- Guards the lead of an emergency stop button where it runs down through a trolley's open cargo tub.
- Datum: the bottom of a 12.2 mm round seat in the button's underside, 7 mm deep. Distances run down from there.
- The tub's floor begins at 195 mm. Floor, cover and deck end at 204 mm, with a 16 mm hole through all three.
- The lead is 3 mm thick and carries a moulded plug of 9.5 mm diameter and 35 mm length, which is threaded through from above and drawn out again for service.
- The lead mustn't chafe on the deck's sheet edge.
- In an emergency stop of the lightly loaded trolley, a 20 kg crate slides against it and leans on it with up to 65 N at mid-height.
- Wet, sunny, 0 to 40 °C.
- 200 a year.

The plug sets the bore and the button's seat the outside. A 12 × 1 mm tube has a 10 mm bore, which passes the 9.5 mm plug with 0.25 mm all round, and it slips into the 12.2 mm seat. Silicone holds it there, since it would otherwise drop out through the 16 mm hole, and twists free when the button is changed.

Between seat and floor the tube spans about 190 mm. The crate's 65 N in the middle gives 3.1 N m, and with a section modulus of 88 mm³ that is 35 MPa, roughly two thirds of what rigid PVC bears at 20 °C. But in the sun on a 40 °C day the tube reaches about 60 °C, where PVC yields at about 28 MPa, so in PVC it would fail by a quarter. I therefore make it of anodised aluminium 6063-T6, in the same 12 × 1 mm. That yields at 170 MPa, five times the load's stress, it stands the wet, and its smooth bore lets the plug slide.

I saw it to 210 mm. That carries it through floor, cover and deck and 6 mm beyond, so the lead bends over the tube's mouth and not over the deck's edge. The saw leaves that mouth sharp, and the lead would chafe on it, so the inner edge is rounded to 0.5 mm at both ends. In the 16 mm hole it has 2 mm all round, which lets the tub shift and grow in the sun without bending it.

The model, in CadQuery:

```python
"""Stop conduit. Origin in its upper end, at the bottom of the button's seat; z runs down."""

import cadquery as cq

CONDUIT = (12, 1, 210)  # anodised aluminium 6063-T6, since PVC gets too soft in the sun
MOUTH_R = 0.5  # rounds the inner edge at both ends, for the lead

d, wall, length = CONDUIT

conduit = (
    cq.Workplane("XY")
    .circle(d / 2)
    .circle(d / 2 - wall)
    .extrude(length)
    .edges(cq.selectors.RadiusNthSelector(0))
    .fillet(MOUTH_R)
)

result = conduit
```
